Two upright plates frame a label-pushing head; one design should serve both sides. Datum: push axis x = 0, supporting arm's centre z = 0.

- Arm: 20 mm high, 13 mm outside the cross blocks' ends; M6 bolts at x −23 and 3. The head must find its height on the arm unaided.
- Cross blocks: M6 at x 0, z 347 and x 2, z 70. The upper one is pushed with 121 N.
- Covers on x −20 and 15: M4 at z 110, 230, 320.
- Gate on x −34: M5 at z −55, 25, 62.
- Deflector on x 22: M5 at z −50, 45.
- Chute bridge: M5 at x 6.75, z −78, −97.
- Punch bracket outside: M6 at x −12, z 41, −59; 4 mm pins at z 20, −48.
- Guide rods at x 0 must be cleanable in place.
- Greenhouse; 50 a year.

Covers, gate and deflector screw into this plate's edges, and that sets its thickness. In 12 mm aluminium an M5 thread leaves 3.5 mm on each side, and 1 mm of the 13 mm gap remains to shim out a welded arm's error. The push of 121 N is slight for such a section.

I cut the outline from 6061 plate, then drill and tap it. The stepped edges put each neighbour's seat at its own distance: −34 for the gate, −20 and 15 for the covers, 22 for the deflector.

Two 4 mm pin holes at x −29 and 11 lie at z 12, so pins in them rest on the arm's top and set the height before the bolts are tightened. An M6 thread at z 196 is a port for blowing the rods clean, shut by a screw.

All holes in the face go right through, and both plates get the punch's holes, so one plate fits either side.

The part in build123d (millimetres):

```python
"""Head side, drawn flat: x is the brief's x, y is the brief's z, and z runs through the thickness.
Both sides have the holes for the punch. The screw at y = 196 shuts a port through which the guide rods are blown clean"""

from collections import namedtuple
from build123d import *

TUBE_S = 20
STUD_HEAD, STUD_SUNK = 17.9, 0.3  # a countersunk head to ISO 10642 and its depth under the face, for sunk holes; this plate has none
HEAD_X, HEAD_FRONT, HEAD_BACK, HEAD_TOP, HEAD_BOTTOM = 183, -20, 15, 357, -70
SIDE_T = 12
GATE_X = -34
GATE_TOP = 75
SIDE_FOOT, SIDE_STEP_Z = (-8, -105), 55  # the sides reach down to the chute and back to the deflector
SIDE_PIN_D = 4
REST_PIN_XS = (-29, 11)
PORT_SCREW_AT = (0, 196)
HEAD_BOLT_XS = (-23, 3)
BLOCK_H = 20
FOOT_BLOCK_Z = 60
COVER_Z = 90
COVER_SCREW_ZS = (110, 230, 320)
GATE_SCREW_ZS = (-55, 25, 62)
CHUTE_X = -12
CHUTE_GAP = 1.5
CHEEK_T = 2
PACKER_T = 10
BRIDGE_T = 12
BRIDGE_SCREW_ZS = (-78, -97)
BRIDGE_X = CHUTE_X + CHUTE_GAP / 2 + CHEEK_T + PACKER_T
BRACKET_SCREW_ZS = (41, -59)
BRACKET_PIN_ZS = (20, -48)
GUARD_X = 205
GUARD_SCREW_ZS = (-50, 45)
PX = (1, 0, 0)
NX = (-1, 0, 0)
PZ = (0, 0, 1)
NZ = (0, 0, -1)
UP, DOWN = (Align.CENTER, Align.CENTER, Align.MIN), (Align.CENTER, Align.CENTER, Align.MAX)
BREAK = 0.5  # lead-in on turned ends and reamed holes
DRILL_POINT = 0.3  # in diameters
PITCH = {3: 0.5, 4: 0.7, 5: 0.8, 6: 1, 8: 1.25, 10: 1.5, 16: 1.5}
CLEAR = {3: 3.4, 4: 4.5, 5: 5.5, 6: 6.6, 8: 8.5, 10: 10.5, 16: 16.2}
Bore = namedtuple("Bore", "kind at along d depth", defaults=[0])  # kind: drill, ream or tap through; sunk for a thread under a stud's head, blind for a blind thread, port for a plain blind hole


def core_depth(hole):
    """How deep the tap drill goes under a blind thread."""
    return hole.depth + 3 * PITCH[hole.d]


def bore(holes):
    """Cuts drilled, reamed and tapped holes into the part that is being built."""
    for hole in holes:
        with Locations(Plane(hole.at, z_dir=hole.along)):
            Cylinder(hole.d / 2, hole.depth, align=UP, mode=Mode.SUBTRACT)
            if hole.kind == "blind":
                Cylinder((hole.d - PITCH[hole.d]) / 2, core_depth(hole), align=UP, mode=Mode.SUBTRACT)
            if hole.kind == "port":
                with Locations((0, 0, hole.depth)):
                    Cone(hole.d / 2, 0, DRILL_POINT * hole.d, align=UP, mode=Mode.SUBTRACT)
            if hole.kind == "sunk":
                Cone(STUD_HEAD / 2 + STUD_SUNK, 0, STUD_HEAD / 2 + STUD_SUNK, align=UP, mode=Mode.SUBTRACT)
            if hole.kind == "ream":
                Cone(hole.d / 2 + BREAK, hole.d / 2, BREAK, align=UP, mode=Mode.SUBTRACT)
                with Locations((0, 0, hole.depth)):
                    Cone(hole.d / 2, hole.d / 2 + BREAK, BREAK, align=DOWN, mode=Mode.SUBTRACT)


def plate(outline, t, corner=0, holes=(), drilled=()):
    """A flat piece on z = 0 from its outline; holes, as (x, y, d), are cut with it, the drilled ones afterwards."""
    with BuildPart() as piece:
        with BuildSketch() as blank:
            Polygon(*outline, align=None)
            if corner:
                fillet(blank.vertices(), corner)
            for x, y, d in holes:
                with Locations((x, y)):
                    Circle(d / 2, mode=Mode.SUBTRACT)
        extrude(amount=t, dir=PZ)
        bore(drilled)
    return piece.part


TOP_BLOCK_Z = HEAD_TOP - BLOCK_H
BLOCK_SCREWS = [(0, TOP_BLOCK_Z + BLOCK_H / 2), (2, FOOT_BLOCK_Z + BLOCK_H / 2)]
REST_PINS, BRACKET_PINS = [(x, (TUBE_S + SIDE_PIN_D) / 2) for x in REST_PIN_XS], [(CHUTE_X, z) for z in BRACKET_PIN_ZS]
HEAD_SIDE_HOLES = [*[Bore("tap", (x, 0, SIDE_T), NZ, 6, SIDE_T) for x in HEAD_BOLT_XS],
                   *[Bore("drill", (x, z, SIDE_T), NZ, CLEAR[6], SIDE_T) for x, z in BLOCK_SCREWS],
                   *[Bore("blind", (x, z, SIDE_T / 2), along, 4, 8) for x, along in ((HEAD_FRONT, PX), (HEAD_BACK, NX)) for z in COVER_SCREW_ZS],
                   *[Bore("blind", (GATE_X, z, SIDE_T / 2), PX, 5, 10) for z in GATE_SCREW_ZS],
                   *[Bore("blind", (GUARD_X - HEAD_X, z, SIDE_T / 2), NX, 5, 10) for z in GUARD_SCREW_ZS],
                   *[Bore("drill", (BRIDGE_X + BRIDGE_T / 2, z, SIDE_T), NZ, CLEAR[5], SIDE_T) for z in BRIDGE_SCREW_ZS],
                   *[Bore("tap", (x, z, SIDE_T), NZ, 6, SIDE_T) for x, z in (PORT_SCREW_AT, *[(CHUTE_X, z) for z in BRACKET_SCREW_ZS])],
                   *[Bore("drill", (x, z, SIDE_T), NZ, SIDE_PIN_D, SIDE_T) for x, z in REST_PINS + BRACKET_PINS]]

back = GUARD_X - HEAD_X
outline = [(GATE_X, HEAD_BOTTOM), SIDE_FOOT, (back, SIDE_FOOT[1]), (back, SIDE_STEP_Z), (HEAD_BACK, SIDE_STEP_Z + back - HEAD_BACK),
           (HEAD_BACK, HEAD_TOP), (HEAD_FRONT, HEAD_TOP), (HEAD_FRONT, COVER_Z - 2), (GATE_X, GATE_TOP - 3)]

result = plate(outline, SIDE_T, drilled=HEAD_SIDE_HOLES)
```
